When a drone's arm springs open, its root strikes this plate, which spreads the blow over a 3 mm rubber pad of the same outline. The plate lies in a hub recess 21.6 mm wide that ends 4.3 mm above the plate's centre, and an M2.5 thread in the hub behind that centre takes the screw which holds plate and pad under preload. The root meets it with two faces, 6.6 mm wide each, on either side of a groove 6.2 mm wide and 1.2 mm deep; full thrust presses with 213 N, the blow reaches 1,300 N and drives the plate 0.8 mm back along its screw, and 480 are needed a year.

The plate has to be stiff, flat and free to slide back. I cut it by laser from 2 mm 7075-T6, drill and countersink it in a jig, and anodise it. At 20.6 × 7 mm it keeps 0.5 mm clear at each side of the recess and 0.8 mm at the top. With the same outline, the rubber sees about 10 MPa at the blow. The corners are rounded to 2.5 mm.

The 2.7 mm hole lets the plate slide on its M2.5 screw. A 90° countersink, 5.6 mm across, keeps the head flush at rest, so the arm lands on the plate and not on the screw. When the plate sinks 0.8 mm, the head stands out by that much, and the root's groove has room for it in both width and depth.

The model, in CadQuery:

```python
"""Buffer plate. The face that the arm meets is z = 0."""

import cadquery as cq

BUFFER_W = 20.6
BUFFER_H = 7
BUFFER_R = 2.5
BUFFER_HOLE = 2.7
BUFFER_PLATE_T = 2
BUFFER_SINK = 5.6


plate = (
    cq.Workplane("XY")
    .rect(BUFFER_W, BUFFER_H)
    .extrude(-BUFFER_PLATE_T)
    .edges("|Z")
    .fillet(BUFFER_R)
    .faces(">Z")
    .workplane(origin=(0, 0, 0))
    .cskHole(BUFFER_HOLE, BUFFER_SINK, 90)
)

result = plate
```
